This is the end of a boat servo that the skipper sees: it takes any standard horn for a 40-tooth, 4.8 mm spline, held by an M2 × 4.5 screw that enters 3.1 mm. It stands on the 5 mm journal of a brass gear, which has a 3.2 mm bore 2.8 mm deep; above that seat, the horn's hub covers from 0.7 to 2.7 mm, and the case's round opening, 5.2 mm wide, ends 0.1 mm below. It passes 0.22 N·m at stall, a 26 N pushrod pull 4.15 mm above the seat, and a 40 N thumb push. Spray gets at it, and the space under the bore leads to a potentiometer; 40,000 a year.

Forty teeth on 4.8 mm are far finer than gear teeth, so I start from drawn brass rod that already has the spline and turn the rest. That leaves no tooth cutting at all.

The spline is 2.2 mm long above a 4.2 mm neck, whose underside seats on the journal. Below it a knurled shank, 3.2 mm thick and 2.7 mm long, is pressed into the gear. At stall it carries 0.22 / 0.0016 = 138 N round its surface, about 6 MPa. The pushrod bends it by 26 × 4.15 = 108 N·mm, or 40 MPa where the thread has hollowed it.

The M2 thread is 3.8 mm deep, so the screw clamps the horn before it runs out of thread. The hole is blind, with 0.8 mm of brass left below the drill, so water that gets past the screw can't reach the potentiometer. The top of the spline is bevelled to lead the horn on.

The part in CadQuery (millimetres):

```python
"""Output shaft. The splined end; its shoulder, at z = 0, seats on the output gear's journal."""

import math
import cadquery as cq

LEAD_IN = 0.3
PRESSURE_ANGLE, BACKLASH = 20, 0.015
BREAK = 0.1
SPLINE_D, SPLINE_L, SPLINE_ANGLE = 4.8, 2.2, 30
SPLINE = (0.115, 40, 0, SPLINE_D)  # 40-tooth micro servo spline
NECK_D, NECK_L, SPLINE_CHAMFER = 4.2, 0.5, 0.2
THREAD_D = 2
THREAD_MOUTH_D = 2.2
THREAD_L, TAP_DRILL_D, TAP_DRILL_L = 3.8, 1.6, 4.6  # blind
SHANK_D = 3.2
SHANK_L = 2.7
SHANK_PRESS = 0.015


def polar(radius, angle):
    return radius * math.cos(angle), radius * math.sin(angle)


def root_d(gear):
    module, teeth, shift, _ = gear
    return module * (teeth - 2.5 + 2 * shift)


def half_tooth(gear, radius, pressure_angle=PRESSURE_ANGLE, backlash=BACKLASH):
    """Half the angle that an involute tooth takes up at that radius, in radians."""
    module, teeth, shift, _ = gear
    alpha = math.radians(pressure_angle)
    roll = math.acos(min(module * teeth / 2 * math.cos(alpha) / radius, 1))
    thickness = module * (math.pi / 2 + 2 * shift * math.tan(alpha)) - backlash
    return thickness / (module * teeth) + math.tan(alpha) - alpha - math.tan(roll) + roll


def toothed(gear, outside_d, pressure_angle=PRESSURE_ANGLE, backlash=BACKLASH):
    """The section of a spur gear or spline, with a tooth on +x."""
    module, teeth, *_ = gear
    root, tip = root_d(gear) / 2, outside_d / 2
    foot = max(root, module * teeth / 2 * math.cos(math.radians(pressure_angle)))
    radii = [foot + (tip - foot) * k for k in (0, 0.15, 0.4, 0.7, 1)]
    if foot > root:
        radii[0] = root
    flank = [(r, half_tooth(gear, r, pressure_angle, backlash)) for r in radii]
    pitch = 2 * math.pi / teeth
    section = cq.Workplane("XY")
    for middle in (k * pitch for k in range(teeth)):
        rise = [polar(r, middle - half) for r, half in flank]
        fall = [polar(r, middle + half) for r, half in reversed(flank)]
        section = (
            section.spline(rise)
            .threePointArc(polar(tip, middle), fall[0])
            .spline(fall)
            .threePointArc(polar(root, middle + pitch / 2), polar(root, middle + pitch - flank[0][1]))
        )
    return section.close()


SHANK_PROFILE = [(SHANK_D - 2 * BREAK, -SHANK_L), (SHANK_D + SHANK_PRESS, LEAD_IN - SHANK_L), (SHANK_D + SHANK_PRESS, 0), (NECK_D, 0), (NECK_D, NECK_L)]

top = NECK_L + SPLINE_L
shaft = toothed(SPLINE, SPLINE_D, SPLINE_ANGLE, 0).extrude(SPLINE_L).translate((0, 0, NECK_L))
chamfer = (
    cq.Workplane("XZ")
    .polyline([
        (SPLINE_D / 2 - SPLINE_CHAMFER, top),
        (SPLINE_D / 2 + SPLINE_CHAMFER, top - 2 * SPLINE_CHAMFER),
        (SPLINE_D / 2 + SPLINE_CHAMFER, top),
    ])
    .close()
    .revolve(360, (0, 0, 0), (0, 1, 0))
)
shaft = shaft.cut(chamfer)

# Neck and shank
shank = (
    cq.Workplane("XZ")
    .polyline([(0, -SHANK_L), *[(d / 2, z) for d, z in SHANK_PROFILE], (0, NECK_L)])
    .close()
    .revolve(360, (0, 0, 0), (0, 1, 0))
)
shaft = shaft.union(shank)

# Blind M2 thread for the horn screw
shaft = shaft.faces(">Z").workplane(origin=(0, 0, top)).hole(TAP_DRILL_D, TAP_DRILL_L)
shaft = shaft.faces(">Z").workplane(origin=(0, 0, top)).cskHole(THREAD_D, THREAD_MOUTH_D, 90, THREAD_L)

result = shaft
```
